Two small laser range sensors watch the floor ahead of a lobby robot for stair edges, and each needs a holder: 4,000 a year. The holder stands on a 2 mm plastic sheet whose top is 245 above the floor. Along the sensor's bearing, the sheet has two 3.4 mm holes 110 from the robot's axis, 8 to each side, for M3 screws from below. The sensor is 28 × 14 × 12, weighs 6 g and has two M3 threads in its back, 18 apart. Its beam must dip 30 degrees, with the middle of its back 131 from the axis and 12.8 above the sheet, to pass a notch in the sheet that starts at 144. Indoors; the only load is vibration from driving.

What counts is the angle: from 258 mm above the floor, one degree of error moves the spot by about 18 mm. The load is nothing, so one bend in 2.5 mm aluminium sheet is enough, laser-cut and folded.

The foot runs back from the bend and has two M3 threads cut in the sheet, so the screws from below need no nuts. The upright leans forward by 30 degrees, which points the sensor's face down by the same angle. Two 3.4 mm holes, 14 mm up the slope from the bend, hold the sensor from behind. The bracket is as wide as the sensor, 28 mm, which backs it over its full width. It is symmetrical, so one part serves both sides.

CAD program (build123d, mm):

```python
"""Lookout bracket. Its foot lies on z = 0, and its upright leans toward +y, away from the robot's axis, which stands at y = -123"""

import math
from build123d import *

def sin(degrees):
    return math.sin(math.radians(degrees))


def cos(degrees):
    return math.cos(math.radians(degrees))


def pair(x, *rest):
    return [(x, *rest), (-x, *rest)]


CLEAR = {3: 3.4, 4: 4.5, 6: 6.6}
LOOKOUT_DIP = 30
LOOKOUT_RISE = 14
LOOKOUT = (28, 14, 12)
LOOKOUT_HOLES = pair(9, 0)
LOOKOUT_FOOT = 20
LOOKOUT_SCREWS = pair(8, -13)
ALU_T = 2.5
DOWN = (Align.CENTER, Align.CENTER, Align.MAX)


def drill(places, d, depth, mode=Mode.SUBTRACT):
    """Flat-bottomed holes, down from each place."""
    with Locations(*places):
        Cylinder(d / 2, depth, align=DOWN, mode=mode)


def strip(path, t, radius):
    """The section of a strip, t thick, bent along a middle line; radius is the inside one."""
    points = [Vector(p) for p in path]
    ways = [(b - a).normalized() for a, b in zip(points, points[1:])]
    left, right, blends = [], [], []
    for point, before, after in zip(points, [ways[0], *ways], [*ways, ways[-1]]):
        mitre = Vector(-before.Y - after.Y, before.X + after.X) * (t / 2 / (1 + before.dot(after)))
        left.append(point + mitre)
        right.append(point - mitre)
        if turn := before.cross(after).Z:
            blends += [(left[-1], radius + t * (turn < 0)), (right[-1], radius + t * (turn > 0))]
    with BuildSketch() as section:
        Polygon(*right, *left[::-1], align=None)
        for corner, r in blends:
            fillet(section.vertices().sort_by_distance(corner)[0], r)
    return section.sketch


LOOKOUT_SEAT = Plane((0, LOOKOUT_RISE * sin(LOOKOUT_DIP), ALU_T / 2 + LOOKOUT_RISE * cos(LOOKOUT_DIP)), x_dir=(-1, 0, 0),
                     z_dir=(0, cos(LOOKOUT_DIP), -sin(LOOKOUT_DIP))).offset(ALU_T / 2)

half, tall = ALU_T / 2, LOOKOUT_RISE + LOOKOUT[1] / 2
with BuildPart() as bracket:
    with BuildSketch(Plane.YZ):
        add(strip([(-LOOKOUT_FOOT, half), (0, half), (tall * sin(LOOKOUT_DIP), half + tall * cos(LOOKOUT_DIP))], ALU_T, ALU_T))
    extrude(amount=LOOKOUT[0] / 2, both=True)
    drill([(x, y, ALU_T) for x, y in LOOKOUT_SCREWS], 3, ALU_T)
    drill([LOOKOUT_SEAT.location * Pos(x, y) for x, y in LOOKOUT_HOLES], CLEAR[3], ALU_T)

result = bracket.part
```
